Design one half of the magnetic core for a 70 kHz flyback transformer; two equal halves meet in the middle of the coil.

Requirements:
- Primary: 120 turns, about 1.3 mH, with a peak current of 1.33 A. The core must not saturate when hot.
- Coil former: a square bore of 7.5 mm, 17.4 mm long over its cheeks, which are 17.4 mm wide.
- The former's pin rails lie under the core's ends, 3.85 mm below the bore's axis.
- The stray field should stay inside the coil.
- The halves are glued together, 40,000 of them a year.

At 70 kHz the choice is MnZn ferrite, pressed, fired and then ground where the halves meet. The E 25/13/7 shape fits the former. Its centre leg of 7.25 x 7.2 enters the 7.5 bore. The window is 17.9 across, and 8.95 deep in each half, so the pair clears the 17.4 cheeks. Half its thickness is 3.6, which clears the rails by 0.25.

The leg's area is 52 mm², so the peak is 1.3 mH x 1.33 A / (120 x 52 mm²) = 0.28 T, safe for hot ferrite. That inductance needs an air gap. Each centre leg is ground back 0.5 mm, 1 mm in all. The plain formula gives 0.94 mH, and the field's spread round the gap lifts it to about 1.3.

The gap is in the centre leg only, so its stray field lies inside the coil. The outer legs meet flat.

CAD program (OpenSCAD, mm):

```openscad
// Flyback core. One half; the two meet at y = 0, and their centre legs are ground back for the gap.

$fn = 96;
eps = 0.01;

EDGE_BREAK = 0.3;

// core E 25/13/7 of IEC 63093-8, AL 91 nH
EF_SIZE = [25, 12.55, 7.2];
EF_WINDOW = [17.9, 8.95];
EF_LEG = 7.25;
EF_GAP = 1;

wide = EF_SIZE[0];
long = EF_SIZE[1];
thick = EF_SIZE[2];

slot = (EF_WINDOW[0] - EF_LEG) / 2;  // winding space on each side of the centre leg

// Rectangle standing on y = 0, with its two far corners rounded
module round_ended(width, length, r) {
    hull() {
        translate([-width / 2, 0])
            square([width, length - r]);
        for (side = [-1, 1])
            translate([side * (width / 2 - r), length - r])
                circle(r);
    }
}

module core_profile() {
    difference() {
        round_ended(wide, long, EDGE_BREAK);

        // winding windows
        for (side = [-1, 1])
            translate([side * (EF_LEG + slot) / 2, -eps])
                round_ended(slot, EF_WINDOW[1] + eps, EDGE_BREAK);

        // half of the gap, ground off the centre leg
        translate([-EF_LEG / 2 - eps, -eps])
            square([EF_LEG + 2 * eps, EF_GAP / 2 + eps]);
    }
}

linear_extrude(height = thick, center = true)
    core_profile();
```
